This is the wheel centre of a small classroom robot car: it carries a stretched rubber tyre and is driven by a gearmotor's D-shaft, 3 mm across and 2.5 mm over the flat. Measured from the wheel's mid-plane, the shaft runs from the gearbox face 3.5 mm inboard to its end 6.5 mm outboard; its first 1.4 mm are round, and a 4 mm bush stands 0.7 mm out from the face around it; the gearbox and its clamp fill a 21 mm circle about the axle from that face inward, and the chassis begins 12.5 mm inboard. The tyre's seat is 34.1 mm in diameter and 13 mm wide between sidewalls with a 27.6 mm bore, the floor load is 26 N at the mid-plane, peak torque is 0.038 N m, an optional light gate 8 mm inboard at 12.8 mm radius needs twelve pulses a turn, and 10,000 are needed a year for dry indoor use.

The gearbox has to sit partly inside the wheel, so the hub is a drum open on the motor side. It is injection moulded in ABS, and one core forms the hollow, the teeth and the D-bore as far as the face's inner side. The crush ribs end there and stand 0.14 mm into the bore, so a core that ran on through the face would tear them as it drew out. A pin on the cavity side forms the bore's last 1.9 mm, together with the slit.

The drum is 35 mm across, which stretches the tyre by 0.9 mm, and 13 mm wide to fill its seat. The rim is about 1.5 mm thick and the outer face 1.6 to 1.9 mm.

The boss is 8.4 mm long, so with the shaft's end flush it stops 1.6 mm short of the gearbox face and 0.2 mm short of the shaft's round part. Its bore has 0.04 mm of play. Two crush ribs overlap the shaft by 0.12 mm and press it onto its flat, so the fit doesn't depend on a tight bore. A cone at the inner end leads the shaft in.

Twelve teeth reach 2.7 mm past the rim into the light gate's beam, and a rib ties each one to the rim. A 1 mm slit runs out from the bore through the face.

CAD program (FreeCAD, mm):

```python
"""Hub."""

from math import cos, radians, sin, sqrt, tan
import FreeCAD as App
import Part
from FreeCAD import Vector

SIDES = (-1, 1)  # left, right
DRAFT = 0.6  # degrees, on the drum's outside; the D-bore, its crush ribs and the slit have none
WHEEL_W = 19
SIDEWALL = 3
HUB_D, HUB_WALL, HUB_FACE, HUB_DRAFT = 35, 1.5, 1.9, 1  # the rim lies inside the tyre
HUB_W = WHEEL_W - 2 * SIDEWALL
HUB_BOSS_D, HUB_BOSS_L, HUB_PLAY = 6, 8.4, 0.04
HUB_RIB_D, HUB_RIB_ANGLE, HUB_CRUSH = 0.8, 65, 0.12  # two crush ribs press the shaft on its flat
HUB_SLIT_W, HUB_SLIT_L = 1, 6.6
HUB_TEETH, TOOTH_W, TOOTH_T, TOOTH_R, TOOTH_OUT = 12, 3, 1.3, 12.8, 2.7  # for an optical encoder
SHAFT_D = 3
SHAFT_FLAT = 2.5


def polar(radius, angle):
    return radius * cos(radians(angle)), radius * sin(radians(angle))


def lean(height, draft=DRAFT):
    """How far a drafted wall leans over this height."""
    return height * tan(radians(draft))


def d_section(diameter, over_flat):
    """The gearmotor's 3 mm D-shaft; the flat looks toward -x."""
    r = diameter / 2
    x = r - over_flat
    y = sqrt(r**2 - x**2)
    arc = Part.Arc(Vector(x, -y, 0), Vector(r, 0, 0), Vector(x, y, 0))
    flat = Part.LineSegment(Vector(x, y, 0), Vector(x, -y, 0))
    return Part.Face(Part.Wire([arc.toShape(), flat.toShape()]))


def hub_drum():
    """The hub's outer shape."""
    slope = lean(HUB_W) / 2
    drum = Part.makeCone(HUB_D / 2 + slope, HUB_D / 2 - slope, HUB_W, Vector(0, 0, -HUB_W / 2))
    return drum.makeFillet(1, [e for e in drum.Edges if e.CenterOfMass.z > HUB_W / 2 - 0.01])


def rod(diameter, z0, z1, points=((0, 0),)):
    """Upright cylinders."""
    return [Part.makeCylinder(diameter / 2, z1 - z0, Vector(x, y, z0)) for x, y in points]


def rectangle(x0, x1, width, z):
    """A level rectangular wire, centred on the x axis."""
    y = width / 2
    return Part.makePolygon([Vector(x0, -y, z), Vector(x1, -y, z), Vector(x1, y, z), Vector(x0, y, z), Vector(x0, -y, z)])


def drafted_blocks(x0, x1, width, z, depth):
    """A ring of blocks that hang down from z and get thinner toward their ends."""
    d = lean(depth, HUB_DRAFT)
    block = Part.makeLoft(
        [rectangle(x0, x1, width, z), rectangle(x0 + d, x1 - d, width - 2 * d, z - depth)], True, True
    )
    return [block.rotated(Vector(0, 0, 0), Vector(0, 0, 1), i * 360 / HUB_TEETH) for i in range(HUB_TEETH)]


face, under = HUB_W / 2, HUB_W / 2 - HUB_FACE
hub = hub_drum()

cavity_r = HUB_D / 2 - HUB_WALL + lean(HUB_W)
cavity_h = HUB_W - HUB_FACE
cavity = Part.makeCone(cavity_r, cavity_r - lean(cavity_h, HUB_DRAFT), cavity_h, Vector(0, 0, -face))
cavity = cavity.makeFillet(0.5, [e for e in cavity.Edges if e.CenterOfMass.z > under - 0.01])
hub = hub.cut(cavity)

# encoder teeth
teeth = drafted_blocks(TOOTH_R - TOOTH_T / 2, TOOTH_R + TOOTH_T / 2, TOOTH_W, under, under + face + TOOTH_OUT)
hub = hub.fuse(teeth).removeSplitter()

# a rib ties each to the rim
ribs = drafted_blocks(TOOTH_R, HUB_D / 2 - HUB_WALL / 2, 1.25, under, under + face - 1)
hub = hub.fuse(ribs).removeSplitter()

# boss
boss_h = HUB_BOSS_L - HUB_FACE
boss = Part.makeCone(
    HUB_BOSS_D / 2 - lean(boss_h, HUB_DRAFT), HUB_BOSS_D / 2, boss_h, Vector(0, 0, face - HUB_BOSS_L)
)
hub = hub.fuse(boss).removeSplitter()

# the face is dished between boss and rim
dish_out, dish_in = TOOTH_R - 1, HUB_BOSS_D / 2 + 0.5
dish_lean = lean(0.3, 30)
dish_base = Vector(0, 0, face - 0.3)
dish = Part.makeCone(dish_out - dish_lean, dish_out, 0.3, dish_base)
dish = dish.cut(Part.makeCone(dish_in + dish_lean, dish_in, 0.3, dish_base))
hub = hub.cut(dish)

bore = d_section(SHAFT_D + HUB_PLAY, SHAFT_FLAT + HUB_PLAY / 2)
bore.translate(Vector(0, 0, face))
hub = hub.cut(bore.extrude(Vector(0, 0, -HUB_BOSS_L)))

crush_ribs = rod(
    HUB_RIB_D,
    face - HUB_BOSS_L,
    under,
    [polar((SHAFT_D + HUB_RIB_D) / 2 - HUB_CRUSH, s * HUB_RIB_ANGLE) for s in SIDES],
)
hub = hub.fuse(crush_ribs).removeSplitter()

# lead-in
hub = hub.cut(Part.makeCone(SHAFT_D / 2 + 0.3, SHAFT_D / 2 - 0.7, 1, Vector(0, 0, face - HUB_BOSS_L)))

# relief slit
hub = hub.cut(Part.makeBox(HUB_SLIT_L, HUB_SLIT_W, HUB_FACE, Vector(0, -HUB_SLIT_W / 2, under)))

result = hub.removeSplitter()
Part.show(result)
```
